Job: carry one drive wheel of an indoor robot on a swinging arm. The arm pivots ahead of the wheel, and behind the wheel a spring and pad press down on it. One is needed on the right and one on the left, 1,600 a year in all.

Positions are from the wheel's axle, ahead and up:

- Motor unit: flange 108 mm across against the arm's outboard face, six M5 screws on a 96 mm circle. Its 82 mm barrel passes inboard.
- Pivot hub: steel, 24 mm outside, at 107 ahead and 24 down, with a 32 mm shoulder outboard.
- Bar joining both arms: 12 mm end at 47 ahead and 27 down.
- Spring seat: steel plate 34 mm long and 8 mm thick, centred 107 behind at axle height, joined to the outboard face. The spring's axis is 17 mm outboard of it.
- Worst load: 740 N up at the wheel, 30 mm outboard of the arm's outboard face, and 370 N down at the spring.
- Room: 16 mm inboard of the flange; floor 45 mm down beyond 78 mm ahead or behind.
- Swing about the pivot: 1.5° with the wheel rising, 4° with it dropping.

All the interfaces lie in or against one plane, so the arm can be a flat plate. Hub, bar and seat are steel, which makes welding the natural joint; S235 suits that. I laser-cut it from 8 mm, half the free depth. Being flat, the same plate serves right and left.

Round the motor it follows the 108 mm flange. The bore is 82.4 mm, which leaves a ring 12.8 mm wide for the 5.5 mm screw holes. The hub's hole is 24.2 mm and the bar's 12.2 mm, for a slip fit before welding. An 18 mm nose radius round the pivot ends 42 mm below the axle, 3 mm clear of the floor. With the wheel 4° down, the straight edge behind the nose still clears the floor by 1.2 mm.

The tail tapers to 26 mm and ends 129 mm behind the axle, just past the seat. The spring force acts 21 mm from the plate's middle and twists it with 7.8 N m. Where the seat begins the tail is about 48 mm high, so the shear stress is about 8.5 MPa.

The wheel's load acts 34 mm from the plate's middle and twists it with 25 N m. The spring balances 7.8 N m of that, and the other 17 N m pass ahead to the bar and the hub. At the bar the plate is 76 mm high, or 58 mm without the holes, which gives about 15 MPa. S235 yields in shear at about 135 MPa.

CAD program (FreeCAD, mm):

```python
"""Rocker."""

import math
import FreeCAD as App
import Part
from FreeCAD import Vector


def polar(radius, *degrees):
    return [Vector(radius * math.cos(math.radians(a)), radius * math.sin(math.radians(a)), 0) for a in degrees]


def bolt_circle(diameter, count, start=0):
    return polar(diameter / 2, *(start + 360 * k / count for k in range(count)))


def shifted(points, centre):
    return [p + centre for p in points]


WALL_Y = 107
WHEEL_D = 140
AXLE_Z = WHEEL_D / 2
FLANGE_D = 108
FLANGE_SCREWS = bolt_circle(96, 6)
HOUSING_D = 82
ROCKER_T = 8
ROCKER_ARM = WALL_Y
ROCKER_NOSE_R = 18
PIVOT_Z = 46
ROLL_BAR_END_D = 12
ROLL_BAR_Y = 47
ROLL_BAR_Z = 43
HUB_D = 24


def circles(d, points):
    return [Part.makeCylinder(d / 2, ROCKER_T, p) for p in points]


pivot, tail = Vector(ROCKER_ARM, PIVOT_Z - AXLE_Z, 0), -ROCKER_ARM - 22

# each arc as start, middle, end
top = polar(FLANGE_D / 2, 58, 84, 110)
bottom = polar(FLANGE_D / 2, 215, 262.5, 310)
nose = shifted(polar(ROCKER_NOSE_R, 270, 344, 418), pivot)
tail_top, tail_bottom = Vector(tail, 13, 0), Vector(tail, -13, 0)

outline = Part.Wire([curve.toShape() for curve in (
    Part.Arc(*top),
    Part.LineSegment(top[2], tail_top),
    Part.LineSegment(tail_top, tail_bottom),
    Part.LineSegment(tail_bottom, bottom[0]),
    Part.Arc(*bottom),
    Part.LineSegment(bottom[2], nose[0]),
    Part.Arc(*nose),
    Part.LineSegment(nose[2], top[0]),
)])
plate = Part.Face(outline).extrude(Vector(0, 0, ROCKER_T))

tail_corners = [e for e in plate.Edges
                if e.BoundBox.ZLength > ROCKER_T / 2 and abs(e.CenterOfMass.x - tail) < 0.01]
plate = plate.makeFillet(5, tail_corners)

holes = circles(HOUSING_D + 0.4, [Vector(0, 0, 0)])
holes += circles(HUB_D + 0.2, [pivot])
holes += circles(ROLL_BAR_END_D + 0.2, [Vector(ROLL_BAR_Y, ROLL_BAR_Z - AXLE_Z, 0)])
holes += circles(5.5, FLANGE_SCREWS)

result = plate.cut(holes)
Part.show(result)
```
